- Houses the spool that switches oil to a breaker's piston about 15 times a second.
- Seat: a blind bore in the cylinder, 35 mm across and 104 mm deep. x runs from its open rear end, which a flat cover closes.
- Passages enter the seat from different sides: return at x = 33, piston chamber at 52, supply at 71. The chamber's is 16.5 mm across. A 6 mm drain from the piston's seals also opens into the seat, at x = 26, and must join return.
- Spool: a 20 mm land that lies at x = 53 to 64 when forward and 39 to 50 when back. Its rear end must stop at x = 20.
- Ahead of the land the spool steps up to 22 mm, at x = 94 when forward and 80 when back. A 19.94 mm collar, 5 mm long, just behind the step must trap oil over the last 4 mm of the backward stroke.
- Oil to 170 bar, -20 to 80 °C; none may leak past the rear end.
- A depot must be able to pull it out. 800 a year.

Three passages must stay apart with no seals between them, so the outside is ground to only 0.025 mm under its seat. Grooves 13 mm wide and 25 mm across lie at 33, 52 and 71 mm, with 6 mm lands between. They feed four 10 mm holes each, so the sleeve may sit at any angle. Beside the chamber's wider passage 4.25 mm of each land is left to seal. The return groove starts at x = 26.5, so it uncovers 2.5 mm of the drain's width.

With the spool forward, the chamber port is open to return by 6 mm; with it back, it is open to supply by 7 mm. The 20 mm bore starts at a solid floor at x = 20, the spool's stop, and widens to 22 mm at x = 79. There the collar enters it for the last 4 mm.

One O-ring near the rear keeps oil in, and an M6 thread in the rear face takes a puller. The sleeve is 103.8 mm long, so the cover never squeezes it. It is 16MnCr5, turned, cross-drilled, case-hardened with the thread left soft, then ground.

CAD program (FreeCAD, mm):

```python
"""Valve sleeve, with its rear face at z = 0; z runs as the seat's x."""

from math import radians, tan
import FreeCAD as App
import Part
from FreeCAD import Vector

END_PLAY = 0.2
RING_W = 4
RING_DEEP = 2.4
VALVE_D = 35
VALVE_DEEP = 104
SLEEVE_FIT = 0.025  # only this close seat parts the sleeve's ports
SLEEVE_L, SLEEVE_RING, SLEEVE_FLOOR, SLEEVE_STEP = VALVE_DEEP - END_PLAY, 11, 20, 79
VALVE_PORTS = 33, 52, 71  # to return, to the upper chamber, from supply
VALVE_PORT_D, VALVE_GROOVE_D, VALVE_GROOVE_W = 10, 25, 13  # the grooves feed the ports however the sleeve is turned
SPOOL_D = 20
BIAS_D = 22

DRILL_POINT = 140

SLEEVE_GROOVES = [(VALVE_D - 2 * RING_DEEP, SLEEVE_RING, RING_W), *[(VALVE_GROOVE_D, z - VALVE_GROOVE_W / 2, VALVE_GROOVE_W) for z in VALVE_PORTS]]
PULLER_D, PULLER_DEPTH = 5, 12
PULLER_THREAD_D, PULLER_THREAD_DEPTH = 6, 8


# a plain diameter with a chamfer at each end
sleeve = Part.makeCylinder((VALVE_D - SLEEVE_FIT) / 2, SLEEVE_L)
sleeve = sleeve.makeChamfer(0.5, [e for e in sleeve.Edges if isinstance(e.Curve, Part.Circle)])

# spool bore, opened out for the bias end
spool_bore = Part.makeCylinder(SPOOL_D / 2, SLEEVE_L - SLEEVE_FLOOR, Vector(0, 0, SLEEVE_FLOOR))
bias_bore = Part.makeCylinder(BIAS_D / 2, SLEEVE_L - SLEEVE_STEP, Vector(0, 0, SLEEVE_STEP))
sleeve = sleeve.cut(spool_bore).cut(bias_bore)

# puller thread
puller_thread = Part.makeCylinder(PULLER_THREAD_D / 2, PULLER_THREAD_DEPTH)
puller_drill = Part.makeCylinder(PULLER_D / 2, PULLER_DEPTH)
puller_point = Part.makeCone(PULLER_D / 2, 0, PULLER_D / 2 / tan(radians(DRILL_POINT / 2)), Vector(0, 0, PULLER_DEPTH))
sleeve = sleeve.cut(puller_thread).cut(puller_drill).cut(puller_point)

# ring and port grooves
for root, z, w in SLEEVE_GROOVES:
    groove = Part.makeCylinder(VALVE_D / 2 + 1, w, Vector(0, 0, z))
    groove = groove.cut(Part.makeCylinder(root / 2, w, Vector(0, 0, z)))
    sleeve = sleeve.cut(groove)

# ports, drilled across both ways
for axis in (Vector(0, 1, 0), Vector(1, 0, 0)):
    for z in VALVE_PORTS:
        port = Part.makeCylinder(VALVE_PORT_D / 2, VALVE_D, Vector(0, 0, z) - axis * (VALVE_D / 2), axis)
        sleeve = sleeve.cut(port)

result = sleeve
Part.show(result)
```
